Two people slide a 23 kg rack unit out by its front handles, often in cleanroom gloves. This is one of the two handles.

- It stands upright on a 4 mm front panel with two 4.5 mm holes, 127 mm apart, reached from behind.
- Under each foot lies a ring bored to suit it, with a floor 1.5 mm thick and a 4.5 mm hole.
- Four gloved fingers, 95 mm across and 20 mm thick, must fit between handle and panel.
- Load: a 300 N pull straight out from the panel, at mid-span, without lasting bend.
- It is in view, and is wiped with isopropanol.
- 1,200 a year, two on each unit.

The pull decides the bar. Taken as simply supported over 127 mm, 300 N at mid-span gives 300 × 127 / 4 = 9,500 N·mm. In 8 mm round bar that is 189 MPa, under the 235 MPa yield of S235 steel. A 6 mm bar would see 449 MPa and stay bent.

So the handle is one piece of 8 mm mild steel, bent twice and chromed against rust and wiping. The bends have an 11 mm radius on the centreline, more than the bar's own diameter, which mild steel takes without cracking. They leave a straight grip of 105 mm. The bar's axis stands 23 mm above its feet, which with the ring's floor makes 20.5 mm of finger room.

Each foot is straight for 12 mm and has an M4 thread 8 mm deep, so the thread ends before the bend. An M4 x 12 screw from behind passes panel and ring and engages 6.5 mm.

The part in build123d (millimetres):

```python
"""Handle."""

from build123d import *

HANDLE_PITCH, HANDLE_D, HANDLE_REACH, HANDLE_BEND, HANDLE_TAP = (402, 127), 8, 23, 11, 8


def holes(d, at=((0, 0),), depth=None):
    with Locations(*at):
        Hole(d / 2, depth)


half = HANDLE_PITCH[1] / 2
with BuildPart() as part:
    with BuildLine(Plane.YZ):
        FilletPolyline((-half, 0), (-half, HANDLE_REACH), (half, HANDLE_REACH), (half, 0), radius=HANDLE_BEND)
    with BuildSketch(), Locations((0, -half)):
        Circle(HANDLE_D / 2)
    sweep()
    holes(4, [(0, -half), (0, half)], HANDLE_TAP)

result = part.part
```
